- Joins a mixer's gear-motor shaft to a removable disc of tubes.
- Datum: the motor's front face, heights along the shaft.
- Shaft: 8 mm, 25 mm long, with a flat 3 mm from its axis over the last 20 mm and an M4 thread 9 mm deep in its end.
- Disc: 2 mm thick, bore 18 mm, four 4.5 mm holes on a 30 mm circle. Its underside sits at 30 mm, and it must run centred.
- Around the shaft, a boss rises to 3 mm.
- Torque up to 1.4 N m. Pressing in a tube bends the joint with 2 N m.
- The disc comes off for washing with one hand tool; this part stays on the shaft.
- Spilled sample and 70% ethanol reach it.
- Yearly need: 3,000.

Height, centring and torque each get their own face. The part is turned from 6061-T6 aluminium, then drilled, tapped and anodised.

- **Height:** the 8 mm bore is 19 mm deep, and the shaft's end seats on its floor. The lower end then stands at 6 mm, 3 mm above the boss, and the top of the 24 mm long body at 30 mm.
- **Holding on:** a 3 mm web above the bore takes an M4 screw into the shaft. The screw head sits in a 15 mm well, below the disc's top face.
- **Torque:** an M5 set screw bears on the flat, 9 mm from the lower end, in the 24 mm neck.
- **Centring:** a 17.6 mm spigot, 1.5 mm high, enters the disc's bore.
- **Disc screws:** the flange is 42 mm across and 8 mm thick, which gives M4 threads two diameters of depth for frequent use. The set screw lies at 45 degrees to them.

CAD program (OpenSCAD, mm):

```openscad
// Hub. z = 0 is its lower end, 6 mm above the motor's front face.
// BODY_Z1 (the motor's front face) and DISC_Z (the disc's top face) are heights from a point 93 mm below the motor's front face.

$fn = 96;

M4_CLEAR = 4.5;
BODY_Z1 = 93;
SHAFT_D = 8;
SHAFT_L = 25;
DISC_Z = 125;
DISC_T = 2;
DISC_BORE = 18;
HUB_D = 42;
HUB_FLANGE = 8;
HUB_NECK = 24;
HUB_L = 24;
HUB_SPIGOT = 1.5;
HUB_PCD = 30;
SPIGOT_D = DISC_BORE - 0.4;
HUB_WELL = 15;
HUB_WELL_Z = 22;
HUB_BORE_L = BODY_Z1 + SHAFT_L - (DISC_Z - DISC_T - HUB_L);  // the shaft's end seats on the floor of the bore
HUB_EDGE = 0.4;
HUB_SET = 9;  // height of the set screw
eps = 0.01;

module hub_body() {
    top = HUB_L + HUB_SPIGOT;
    rotate_extrude()
        polygon([
            [0, 0],
            [HUB_NECK / 2 - HUB_EDGE, 0],
            [HUB_NECK / 2, HUB_EDGE],
            [HUB_NECK / 2, HUB_L - HUB_FLANGE],
            [HUB_D / 2 - HUB_EDGE, HUB_L - HUB_FLANGE],
            [HUB_D / 2, HUB_L - HUB_FLANGE + HUB_EDGE],
            [HUB_D / 2, HUB_L - HUB_EDGE],
            [HUB_D / 2 - HUB_EDGE, HUB_L],
            [SPIGOT_D / 2, HUB_L],
            [SPIGOT_D / 2, top - HUB_EDGE],
            [SPIGOT_D / 2 - HUB_EDGE, top],
            [0, top]
        ]);
}

module shaft_bore() {
    sink_r = SHAFT_D / 2 + HUB_EDGE;
    translate([0, 0, -eps]) {
        cylinder(h = HUB_BORE_L + eps, d = SHAFT_D);
        cylinder(h = sink_r + eps, r1 = sink_r + eps, r2 = 0);
    }
}

module hub() {
    difference() {
        hub_body();
        shaft_bore();

        // screw into the shaft's end, with a well for its head
        translate([0, 0, HUB_BORE_L - eps])
            cylinder(h = HUB_WELL_Z - HUB_BORE_L + 2 * eps, d = M4_CLEAR);
        translate([0, 0, HUB_WELL_Z])
            cylinder(h = HUB_L + HUB_SPIGOT - HUB_WELL_Z + eps, d = HUB_WELL);

        for (a = [0 : 90 : 270])
            rotate([0, 0, a])
                translate([HUB_PCD / 2, 0, HUB_L - HUB_FLANGE - eps])
                    cylinder(h = HUB_FLANGE + 2 * eps, r = 2);

        // set screw
        translate([0, 0, HUB_SET])
            rotate([0, 90, 45])
                cylinder(h = HUB_NECK, r = 2.5);
    }
}

hub();
```
